A powered glove straightens two fingers with wires along the back of the hand. This piece covers the back of the wrist, where the wires' sheaths end. Ten a year.

Datum: the seam with the back plate, its outer face, and the line square to the seam from midway between the two fingers' knuckles; plus is toward the little finger.
- Seam: from -22 to +15.5 mm, sheet 3 mm thick, bending down 11 degrees on a 50 mm radius from -5 mm toward the little finger.
- Two wire liners, 2.2 mm outside, cross the seam at about -14.4 and +3.5 mm.
- Two sheath stops sit 37 mm behind the seam, at -13 and -1.5 mm, 3.5 mm below the outer face. Each has a body 5 mm across and 4 mm long behind a 2.2 mm neck, and must snap in.
- Each sheath pushes toward the fingers with 29 N.
- It holds to the palm piece, whose inner face lies 50 mm down, round the little-finger side.
- A wrist band 21 mm wide is fixed underneath, its middle 7 mm behind the seam.
- Worn on skin.

It has to bend round a wrist and still seat two sheaths, so it is one solid print in soft TPU 85A. The parts list files it under PETG, which would be too stiff to wear or to snap the stops into.

The 3 mm sheet carries on the plate's arch. Each liner lies in a 2.2 mm groove open toward the skin, so it is laid in from below. At the rear edge a block 8 mm long thickens the sheet to 7 mm. Each stop snaps past a 4.2 mm lip into a 5 mm seat and bears on 3 mm of floor. With a 0.2 mm chamfer on the stop's end, 12.8 mm² bear there, so 29 N gives 2.3 MPa.

A strap 21 mm wide and 2 mm thick is printed on and runs round the little-finger side to lap onto the palm piece. Two tabs with a slit between them stand on the thumb side. The cuff prints with its outer face down and grooves upward; supports carry the arch and strap.

The model, in CadQuery:

```python
"""Cuff. The seam is at x = 75, and x runs up the arm; y runs from the outer face toward the palm, z from the datum line toward the little finger."""

from math import cos, radians, sin
import cadquery as cq

SHEET = 3
STRAP_T, STRAP_W = 2, 21
STRIP_W = 27
KNUCKLE_X, FINGER_Z = -13, 18.5
ARCH, ARCH_R = 11, 50  # the back falls toward the little finger
SEAM_X, REAR_X = 75, 112
WAIST_LOW = -22
WAIST_HIGH = 15.5
WRIST_STRAP_X = 96
TAB_W, TAB_SLIT, TAB_END, SLIT_END = 10, 2.5, -34, -26
ROOT_R, CORNER_R = 3, 1.2
BACK_SHEATH_Z = (-13, -1.5)
PALM_REAR_Y = 50
LAP = 11
STOP_NECK_L = 2
STOP_D = 5
STOP_L = 4
ANCHOR_L, ANCHOR_T, ANCHOR_R, ANCHOR_LIP = 8, 7, 1, 0.4  # the blocks in which the stops sit
ANCHOR_X = REAR_X - ANCHOR_L
RUN_D = 2.2
RUN_DROP = 0.2


def walk(start, runs, distance=None):
    """Where a course ends, or where it is after that distance."""
    y, z, heading, side = start
    for length, turn in runs:
        if distance is not None:
            share = min(max(distance / length, 0), 1)
            distance, length, turn = distance - length, length * share, turn * share
        chord = 2 * length / radians(turn) * sin(radians(turn) / 2) if turn else length
        y += chord * sin(radians(heading + turn / 2))
        z += chord * cos(radians(heading + turn / 2)) * side
        heading += turn
    return y, z, heading, side


def beside(station, offset):
    """(y, z) at an offset from the course, away from the hand."""
    y, z, heading, side = station
    return y - offset * cos(radians(heading)), z + side * offset * sin(radians(heading))


def arc(radius, turn):
    return radius * radians(turn), turn


def landed(start, runs, palm_y, lap=LAP):
    """A strap's course, closed by the bend that lays its end on the inner face of the palm piece."""
    y, _, heading, _ = walk(start, runs)
    radius = (palm_y - STRAP_T / 2 - y) / (1 + cos(radians(heading)))
    return start, [*runs, arc(radius, 180 - heading), (lap, 0)]


def course_section(course, thickness, x=0):
    """The section of a sheet that follows a course."""
    start, runs = course
    order = range(len(runs))
    section = cq.Workplane("YZ", origin=(x, 0, 0)).moveTo(*beside(start, -thickness / 2))
    # up one side of the course and back down the other
    for offset, steps, end in ((-thickness / 2, order, 1), (thickness / 2, reversed(order), 0)):
        if end == 0:
            section = section.lineTo(*beside(walk(start, runs), offset))
        for k in steps:
            length, turn = runs[k]
            here = walk(start, runs[:k])
            b, c = (beside(walk(here, [(length * share, turn * share)]), offset) for share in (0.5, end))
            section = section.threePointArc(b, c) if turn else section.lineTo(*c)
    return section.close()


BACK_START_Z = TAB_END - 2
BACK = ((SHEET / 2, BACK_START_Z, 0, 1), [(STRIP_W / 2 - FINGER_Z - BACK_START_Z, 0), arc(ARCH_R, ARCH), (STRIP_W + 5, 0)])


def on_back(z):
    """The place on the middle plane of plate and cuff over z."""
    distance = z - BACK_START_Z
    return walk(*BACK, distance + z - walk(*BACK, distance)[1])


def start_on_back(z, offset):
    """The start of a course that lies along the back, at an offset from its middle plane."""
    station = on_back(z)
    return *beside(station, offset), *station[2:]


FAR_STRAP = landed(start_on_back(8, (SHEET - STRAP_T) / 2), [(21, 0), arc(24.5, 90 - ARCH)], PALM_REAR_Y)
SEAT_Z = [-FINGER_Z, on_back(FINGER_Z)[1]]


def rounded_outline(corners):
    """An outline as seen from the back of the hand; corners are (x, z, radius)."""
    outline = cq.Workplane("XZ", origin=(0, 20, 0)).polyline([corner[:2] for corner in corners]).close().extrude(40)
    for x, z, radius in corners:
        if radius:
            outline = outline.edges(cq.selectors.NearestToPointSelector((x, 0, z))).fillet(radius)
    return outline


def tab_pair(x, front, rear):
    """Corners of two tabs and their slit, going up the arm from the edge at front to the edge at rear."""
    near, far = TAB_SLIT / 2, TAB_SLIT / 2 + TAB_W
    return [(x - far, front, 2), (x - far, TAB_END, 2), (x - near, TAB_END, CORNER_R), (x - near, SLIT_END, 0.8),
            (x + near, SLIT_END, 0.8), (x + near, TAB_END, CORNER_R), (x + far, TAB_END, 2), (x + far, rear, 2)]


def strap_root(x, rear, front):
    """Corners where a strap leaves the sheet's edge, going toward the fingers."""
    top = max(rear, front) + ROOT_R + 0.5
    return [(x + STRAP_W / 2, rear, ROOT_R), (x + STRAP_W / 2, top, 0), (x - STRAP_W / 2, top, 0), (x - STRAP_W / 2, front, ROOT_R)]


def back_wire(k, x):
    """(y, z) in the middle of the sheet, on finger k's opening wire, which spreads from its sheath to the middle of its strip."""
    front, rear = SEAT_Z[k], BACK_SHEATH_Z[k]
    share = min((x - KNUCKLE_X) / (ANCHOR_X - KNUCKLE_X), 1)
    return on_back(front + (rear - front) * share)[:2]


def liner_groove(k, first, last, diameter, drop=0):
    """Round, and open toward the skin; the mouth is as wide as the liner, which is laid in and not clipped"""
    r = diameter / 2
    sections = []
    for n in range(5):
        x = first + (last - first) * n / 4
        y, z = back_wire(k, x)
        sections.append(
            cq.Workplane("YZ", origin=(x, y + drop, z))
            .moveTo(SHEET, -r)
            .lineTo(0, -r)
            .threePointArc((-r, 0), (0, r))
            .lineTo(SHEET, r)
            .close()
            .val()
        )
    return cq.Workplane(obj=cq.Solid.makeLoft(sections))


def back_sheet(corners, strap_x, *grooves):
    """Plate or cuff: the arched sheet, its strap round the little-finger side, and the grooves of both opening wires."""
    sheet = course_section(BACK, SHEET).extrude(2 * REAR_X).intersect(rounded_outline(corners))
    sheet = sheet.union(course_section(FAR_STRAP, STRAP_T, strap_x - STRAP_W / 2).extrude(STRAP_W))
    for k in range(2):
        for groove in grooves:
            sheet = sheet.cut(liner_groove(k, *groove))
    return sheet


def anchor_block(stops, thickness):
    """Thickens a rear edge round both sheath stops; its far face lies half of ANCHOR_T beyond them"""
    (y, low), (_, high) = stops
    return (
        cq.Workplane("XY", origin=(ANCHOR_X, y + ANCHOR_T / 2 - thickness, (low + high) / 2))
        .box(ANCHOR_L, thickness, high - low + ANCHOR_T, centered=(False, False, True))
        .edges("not >X")
        .fillet(ANCHOR_R)
    )


def stop_sockets(stops, liner_d):
    """From the rear edge inward: a lip, the stop's seat, and the liner's way through the floor"""
    rear = cq.Workplane("YZ", origin=(REAR_X, 0, 0)).pushPoints(stops)
    necks = rear.circle(STOP_D / 2 - ANCHOR_LIP).extrude(-STOP_NECK_L)
    liners = (
        cq.Workplane("YZ", origin=(REAR_X, 0, 0))
        .pushPoints(stops)
        .circle(liner_d / 2)
        .extrude(-ANCHOR_L)
    )
    seats = (
        cq.Workplane("YZ", origin=(REAR_X - STOP_NECK_L / 2, 0, 0))
        .pushPoints(stops)
        .circle(STOP_D / 2)
        .extrude(-STOP_L)
    )
    return necks.union(liners).union(seats)


BACK_STOPS = [(ANCHOR_T / 2, z) for z in BACK_SHEATH_Z]

corners = [(SEAM_X, WAIST_LOW, 0), *tab_pair(WRIST_STRAP_X, WAIST_LOW - 0.5, WAIST_LOW - 1.5), (REAR_X, WAIST_LOW - 1.5, CORNER_R),
           (REAR_X, WAIST_HIGH - 2, CORNER_R), *strap_root(WRIST_STRAP_X, WAIST_HIGH - 1.5, WAIST_HIGH), (SEAM_X, WAIST_HIGH, 0)]
cuff = (
    back_sheet(corners, WRIST_STRAP_X, (SEAM_X - 1, ANCHOR_X, RUN_D, RUN_DROP))
    .union(anchor_block(BACK_STOPS, ANCHOR_T - SHEET / 2))
    .cut(stop_sockets(BACK_STOPS, RUN_D))
)

result = cuff
```
